- Links a servo to the arm shaft of a guide robot, and carries the pin that stops the arm.
- Datum: the shaft's axis and the inboard face of the inboard bearing. Distances run inboard.
- Shaft: 12 mm, ending at 13.5, with a 5 mm cross hole at 7.5. A 5 × 40 spring pin goes through.
- Bearing: inner ring 15.8 outside. Touch nothing else of it.
- A fixed steel leg, 3 thick, has its near face at 0.5. Its stop slot is 5.6 wide on a radius of 19.5. On the same radius, the tips of three fixed screws stand out of the leg and reach 1.5.
- The servo's fixed standoffs come within 24.8 of the axis, beside the hub. Clear them and the screw tips.
- Stop pin: 5 × 16, at 90° to the cross hole.
- Servo horn: face at 14.5, with four screw heads on a 24 mm circle at 45° to the cross hole. Each wears a soft bush, 9 outside and 3 long. Servo and shaft may be slightly out of line.
- Torque: 6 N m from the servo, 15 N m from a visitor at the stop.
- 160 a year, for indoor use.

At the stop, 15 N m on 19.5 mm is 770 N across a 5 mm pin. The pin's free length matters most, so the hub's body runs to within 1.5 mm of the leg. The pin then bends to about 170 MPa.

The body is 47 mm across, which leaves 1.5 mm outside the pin's hole. That hole is reamed to 4.98 mm for a press fit.

A neck of 15.5 mm bears on the bearing's inner ring and clears the outer one. The cross pin passes the visitor's torque from shaft to hub with 15 / 0.012 = 1,250 N on each side.

Four pockets, 9 mm wide and 3 deep, hold the soft bushes. The servo's 6 N m puts 125 N on each, and the bushes take up misalignment.

Everything but the cross hole, the stop pin's hole and the pockets is round, so it is turned from 6061 bar, drilled in a jig and anodised.

The part in CadQuery (millimetres):

```python
"""Shoulder hub. Pinned to the arm's shaft. The heads of the horn's screws drive it through soft bushes, so the servo needn't run true with the bearings.
z = 0 is the end toward the servo. The bearing's face, from which the brief measures, lies at z = 14, and the brief's distances run toward -z."""

import cadquery as cq

ARM_BEARING = (12, 15.8, 24, 6)
HUB = (40, 12)
HUB_BOLT_R = 12
HUB_L = 14
ARM_HUB_D = 47
CROSS_PIN = (5, 40)
CROSS_PIN_Z = 6.5
COUPLING_BUSH = (5.5, 9, 3)
STOP_PIN = (5, 16)
ARM_STOP_R = 19.5
DOWEL_GRIP = 0.02  # pressed dowels, ISO 2338 m6, stand in holes that are reamed under size
STOP_PIN_SEAT = STOP_PIN[0] - DOWEL_GRIP
ARM_SHOULDER_R = 7.75  # bears on the inner ring only

# Its body reaches close to the stop slot, so that little of the pin stands free.
hub = (
    cq.Workplane("XY")
    .circle(ARM_HUB_D / 2)
    .extrude(HUB[1])
    .union(cq.Workplane("XY").circle(ARM_SHOULDER_R).extrude(HUB_L))
    .cut(cq.Workplane("XY").circle(ARM_BEARING[0] / 2).extrude(HUB_L))
    .edges(cq.selectors.RadiusNthSelector(0))
    .chamfer(0.3)
)
stop_hole = cq.Workplane("XY").center(-ARM_STOP_R, 0).circle(STOP_PIN_SEAT / 2).extrude(HUB[1])
cross_hole = (
    cq.Workplane("XZ", origin=(0, 0, CROSS_PIN_Z))
    .circle(CROSS_PIN[0] / 2)
    .extrude(ARM_HUB_D / 2, both=True)
)

_, d, depth = COUPLING_BUSH
bush_hole = (
    cq.Workplane("XZ")
    .polyline([(0, 0), (d / 2, 0), (d / 2, depth), (0, depth + 0.3 * d)])
    .close()
    .revolve(360, (0, 0), (0, 1))
    .val()
)
bush_holes = (
    cq.Workplane("XY")
    .polarArray(HUB_BOLT_R, 45, 360, 4)
    .eachpoint(lambda place: bush_hole.moved(place))
)

result = hub.cut(stop_hole).cut(cross_hole).cut(bush_holes)
```
